This cover closes the back of a robot's head and comes off for service. Datum: the point midway between the ears.

- It continues the forehead's surface, which at their joint is about 130 mm wide and 68 mm above the datum. The joint runs from the crown, 49 mm ahead, down to 20 mm ahead at 20 mm above the datum, then straight down.
- Inside, a flat plate has side edges 53.8 mm out. M2 screws enter them 16.9 mm below the datum, 11 mm ahead and 20 mm behind.
- Ears: discs of 42 mm radius lie against flats 56 mm out. They snap into 20 mm round holes at the centre, through a 2 mm wall.
- Cables loop up to 50 mm behind the datum.
- Two pushrods come up from the neck to 48 mm out, 30.5 mm back and 28 mm down, and swing as the head tilts 25 degrees and rolls 15.
- Load: its own weight and handling. Indoors; two a year.

A light head spares the neck's servos, so the shell is a 2 mm skin, which is also the wall that the ears' snap fingers need.

It is sintered in PA12: the doubly curved skull, the sunk ear flats and the cut-away underside come in one piece without a mould. Silver paint matches it to the face.

The surface follows the forehead and rounds off 93 mm behind the datum, which leaves ample room for the cable loops. A 0.5 mm gap along the joint hides small errors and lets the shell slide off backwards.

The flats' inner faces lie 0.2 mm outside the plate's edges, so four M2 screws pull the skin onto the plate with hardly any bending. Their heads sit under the ear discs and don't show.

Below, the shell ends 42 mm under the datum and stays open for the neck. At the sides it is cut higher, to 31 mm under the datum, where the pushrods come up.

The model, in CadQuery:

```python
"""Rear shell."""

import math
import cadquery as cq

PLATE = 4.76
CLEAR = {2: 2.4, 3: 3.4, 4: 4.5, 5: 5.5, 6: 6.6}
SKULL = [(-101, 2, 6, 10), (-99, 13, -6, 22), (-92, 29, -20, 37), (-80, 45, -33, 51), (-64, 57, -43, 63), (-44, 64, -49, 70), (-18, 67, -52, 72),
         (12, 67, -52, 68), (42, 63, -50, 60), (66, 54, -46, 49), (82, 39, -37, 35), (90, 20, -22, 16), (93, 2, -6, -2)]
SKULL_FULL, SKIN, SEAM_GAP = (2.3, 3), 2, 0.5
SKULL_SEAM = [(-52, 76), (-33, 28), (-20, 20), (-20, -60)]
SKULL_BOTTOM = -42
EAR_X, EAR_R, EAR_HOLE = 56, 42, 20
HEAD_PLATE_TOP = -14.5
HEAD_PLATE_Z = HEAD_PLATE_TOP - PLATE
SHELL_LUGS = (-11, 20)
LUG_Z = HEAD_PLATE_Z + PLATE / 2


def skull_section(y, half, bottom, top):
    """A section across the skull, fuller below its widest line than above."""
    mid, edges = bottom + (top - bottom) * 0.45, []
    for high, power in zip((top - mid, bottom - mid), SKULL_FULL):
        turns = [k * math.pi / 400 for k in range(401)]
        fine = [cq.Vector(half * math.copysign(abs(math.cos(t)) ** (2 / power), math.cos(t)), y, mid + high * abs(math.sin(t)) ** (2 / power) * (0 < k < 400)) for k, t in enumerate(turns)]
        run = [0]
        for a, b in zip(fine, fine[1:]):
            run.append(run[-1] + (b - a).Length)
        points = [fine[0]]
        for k in range(1, 10):
            s = run[-1] * k / 10
            i = max(j for j, r in enumerate(run) if r <= s)
            points.append(fine[i] + (fine[i + 1] - fine[i]) * ((s - run[i]) / (run[i + 1] - run[i])))
        points.append(fine[-1])
        tangents = [cq.Vector(0, 0, math.copysign(run[-1] / 10, way * high)) for way in (1, -1)]
        edges.append(cq.Edge.makeSpline(points, tangents=tangents, parameters=list(range(11)), scale=False))
    return cq.Wire.assembleEdges(edges)


def skull(wall):
    rows = []
    for k, (y, half, bottom, top) in enumerate(SKULL):
        a, b = SKULL[max(k - 1, 0)], SKULL[min(k + 1, len(SKULL) - 1)]
        lean = math.atan2(b[1] - a[1], b[0] - a[0])
        side = wall * math.cos(lean)
        rows.append(skull_section(y + wall * math.sin(lean), half - side, bottom + side, top - side))
    return cq.Workplane(obj=cq.Solid.makeLoft(rows))


def eared_skull(wall):
    """The skull, set in by the wall, with a round pocket for each ear."""
    pocket = cq.Workplane("YZ").workplane(offset=EAR_X - wall).circle(EAR_R + 0.4 + wall).extrude(40)
    return skull(wall).cut(pocket).cut(pocket.mirror("YZ"))


seam = [(y + SEAM_GAP, max(z, SKULL_BOTTOM)) for y, z in SKULL_SEAM]
rear = cq.Workplane("YZ").polyline([*seam, (100, SKULL_BOTTOM), (100, 76)]).close().extrude(80, both=True)

# the neck's pushrods pass here
neck = (
    cq.Workplane("YZ")
    .polyline([(-25, -60), (46, -60), (46, -31), (16, -31), (12, -37.5), (-25, -37.5)])
    .close()
    .extrude(80, both=True)
    .edges(cq.selectors.NearestToPointSelector((0, 46, -31)))
    .fillet(6)
    .edges(cq.selectors.BoxSelector((-1, 11, -38), (1, 17, -30)))
    .fillet(4)
)

ear_holes = cq.Workplane("YZ").circle(EAR_HOLE / 2).extrude(80, both=True)
lug_holes = cq.Workplane("YZ").pushPoints([(y, LUG_Z) for y in SHELL_LUGS]).circle(CLEAR[2] / 2).extrude(80, both=True)

result = (
    eared_skull(0)
    .cut(eared_skull(SKIN))
    .intersect(rear)
    .cut(neck)
    .cut(ear_holes)
    .cut(lug_holes)
)
```
